An underwater vehicle has a welded tube frame. At its stern, two uprights join the lower rail to the top rail and carry the pull of the tether.

- Datum: the lower rail's axis. The top rail's axis is 389 mm above it. Both rails are 316 tube, 22 mm across, and run fore and aft here.
- A side rail, also 22 mm across, meets the upright from ahead at 294 mm.
- A lined lamp clip for 22 mm round tube sits at 233 mm.
- Load: 1 kN fore and aft at the top against the bottom, with stiff joints at both rails and the side rail, plus 2.2 kN of tension.
- Sea water to 500 m; it must trap neither air nor water.
- 40 a year.

The lamp clip fixes the outside at 22 mm, so only the wall is free. The longest stretch between joints is 294 mm: 1 kN × 294 / 2 = 147 N m. A 4 mm wall has a section modulus of 874 mm³, which gives 168 MPa; the tension adds 10 MPa. A 1.5 mm wall would see 317 MPa, too much for 316.

The material matches the rails, so it welds to them and resists the sea alike. The tube is sawn, and both ends are coped to an 11 mm radius in one set-up, so that the saddles lie in one plane and fit both rails.

A 4 mm hole through one wall, 14 mm from each rail's axis, floods and drains the tube. The hole's edge is 12 mm from that axis and the rail's crown 11 mm, so only 0.2 ml of air, a few drops' worth, stays at the top and as much water at the bottom; with the holes at 22 mm it would be 1.5 ml at each end. The tube's wall ends 6 mm from the axis on that side, which leaves 6 mm between hole and end for the weld. Both holes face inboard. That is the neutral side when the post bends fore and aft, so they take little from its strength where the moment is greatest.

CAD program (OpenSCAD, mm):

```openscad
// Stern post. It lies along x with its middle at the origin: the lower rail's axis is at x = -194.5, the top rail's at x = 194.5. +y is inboard, and z runs fore and aft.

$fn = 96;

TUBE = 22;
STERN_WALL = 4;  // the stern's rails and posts carry the tether's pull
FLOOD_HOLE = 4;
POST_FLOOD = 14;  // from the rails' axes: close to the closed ends, so that only drops stay, but clear of the welds
Z_LOW = 66;
Z_TOP = 455;
COPE = 6;  // a coped tube ends this far from the axis that it meets
SIDES = [-1, 1];  // lower end, upper end
eps = 0.01;

span = Z_TOP - Z_LOW;

module tube() {
    rotate([90, 0, 90])
        linear_extrude(height = span - 2 * COPE, center = true)
            difference() {
                circle(d = TUBE);
                circle(d = TUBE - 2 * STERN_WALL);
            }
}

module flood_hole() {
    rotate([-90, 0, 0])
        cylinder(d = FLOOD_HOLE, h = TUBE / 2 + eps);
}

difference() {
    tube();
    for (s = SIDES) {
        translate([s * span / 2, 0, 0])
            cylinder(d = TUBE, h = 2 * TUBE, center = true);
        translate([s * (span / 2 - POST_FLOOD), 0, 0])
            flood_hole();
    }
}
```
